- Clamps a cable lug onto a copper bar in a 1000 V terminal block; it carries pull, not current.
- Datum: the bar's underside. The bar is 5 mm thick with a 12.5 mm square hole, corner radius 2 mm.
- Below the bar is a plastic pocket 18.6 mm square and 4.2 mm deep.
- Above the bar come a lug up to 8 mm thick, a conical washer 3.7 mm high and an M12 nut 10.8 mm high. The nut must also tighten with no lug fitted.
- The outside of a cover lies 40 mm above the datum, with a probe hole over the stud. Live metal must stay 8 mm below it.
- Tightened to 31 N m from above, with no access to hold it from below.
- 100,000 a year, in cabinet air.

Nobody can hold this stud from below, so it must key itself. A 12.3 mm square neck fits the bar's hole with 0.1 mm a side. It is 4.5 mm long, short of the bar's 5 mm, so it never lifts the lug.

At 31 N m the pull is about 12.9 kN. On the M12 stress area of 84.3 mm² that is 153 MPa, well within tempered C45. The 18 mm square head, 4 mm high, bears on about 169 mm² of copper, at 76 MPa.

Bar, lug, washer and nut stack to 27.5 mm. I make the stud 31 mm long, which puts the whole nut on full thread below the 1.3 mm point and leaves 9 mm to the cover's outside. The thread starts at 7 mm; without a lug the nut comes down to 8.7 mm, so it still clamps.

Head and neck are upset cold from wire, and the thread is rolled on a 10.9 mm shank. Zinc plating keeps off rust.

The part in OpenSCAD (millimetres):

```openscad
// Stud. A square head in its socket, and a square neck that keys the stud to the bar

$fn = 96;

PLAY = 0.2;
BAR_HOLE = 12.5;
// stud M12 for lugs DIN 46234 and 46235
THREAD = 12;
PITCH = 1.75;
STUD_L = 31;
THREAD_FROM = 7;
HEAD = 18;
HEAD_H = 4;
HEAD_R = 1.5;
POINT = 1.3;
NECK = BAR_HOLE - PLAY;
NECK_L = 4.5;
NECK_R = 2;
BLANK_D = THREAD - 0.65 * PITCH;

module rounded_square(size, r) {
    offset(r = r) square(size - 2 * r, center = true);
}

module stud() {
    translate([0, 0, -HEAD_H])
        linear_extrude(HEAD_H) rounded_square(HEAD, HEAD_R);
    linear_extrude(NECK_L) rounded_square(NECK, NECK_R);
    rotate_extrude()
        polygon([
            [0, 0], [BLANK_D / 2, 0], [BLANK_D / 2, THREAD_FROM], [THREAD / 2, THREAD_FROM],
            [THREAD / 2, STUD_L - POINT], [THREAD / 2 - POINT, STUD_L], [0, STUD_L]
        ]);
}

stud();
```
